A touch display on the back of a robot needs a frame that holds it against a flat 1.5 mm cover sheet and keeps wiping fluid out; the yearly number is 30. From the display's centre and the sheet's outer face, the display is 142 mm wide, 238 mm high and 6 mm thick with its back on the sheet, and the sheet has a central opening of 74 × 94 mm for the electronics on the display's back, and 3.4 mm holes at ±77 mm across and ±110 mm up, reached only from inside the robot. A 1.5 mm foam seal lies on the display's glass and should be squeezed to 1.0 mm, and the display's dark border, 7 mm wide at the sides and 5 mm at the ends, may be covered.

Touching the display presses it back against the sheet, so the frame only has to hold it and load the seal. A PETG print does that without a mould.

The depth follows from the stack. A display of 6 mm and a seal of 1.0 mm make a pocket 7 mm deep, and a 2 mm front lip brings the frame to 9 mm. When the frame is pulled flat onto the sheet, the seal is squeezed by the right amount, however hard the screws are turned.

That seal closes only the joint between lip and glass. Left bare, the joint between the frame's back and the sheet would let fluid creep in behind the display and through the sheet's opening into the robot. So a 3 mm bead of neutral-cure silicone is run all round the frame's outer edge, against the sheet. It goes on after the screws are tight, so that nothing lies under the frame to lift it and slacken the foam. To change the display, the bead is cut and then run afresh.

The pocket has 0.3 mm of play on each side. The window is 128 × 228 mm and covers just the dark border.

The screws come from inside, so the face stays smooth to wipe. They enter M3 threaded inserts in four holes, 6 mm deep. At 166 mm overall width there is about 4 mm of plastic on both sides of each insert.

It is printed face down, so the visible side takes the bed's flat finish and the pocket needs no support.

CAD program (CadQuery, mm):

```python
"""Bezel. Once it is screwed on, a 3 mm bead of neutral-cure silicone seals its outer edge to the sheet."""

import cadquery as cq

PLAY = 0.3
BEZEL = (166, 262, 9)
SCREEN = (142, 238, 6)
SCREEN_WINDOW = (128, 228)
BEZEL_BOLTS = [(x, z) for x in (-77, 77) for z in (-110, 110)]
GASKET_T, GASKET_SQUEEZE = 1.5, 0.5

pocket = (
    cq.Workplane("XY")
    .rect(SCREEN[0] + 2 * PLAY, SCREEN[1] + 2 * PLAY)
    .extrude(SCREEN[2] + GASKET_T - GASKET_SQUEEZE)
)
window = cq.Workplane("XY").rect(*SCREEN_WINDOW).extrude(BEZEL[2])
bolt_holes = cq.Workplane("XY").pushPoints(BEZEL_BOLTS).circle(4 / 2).extrude(6)

bezel = (
    cq.Workplane("XY")
    .rect(*BEZEL[:2])
    .extrude(BEZEL[2])
    .edges("|Z")
    .fillet(6)
    .faces(">Z")
    .edges()
    .chamfer(1)
    .cut(pocket)
    .cut(window)
    .cut(bolt_holes)
)

result = bezel
```
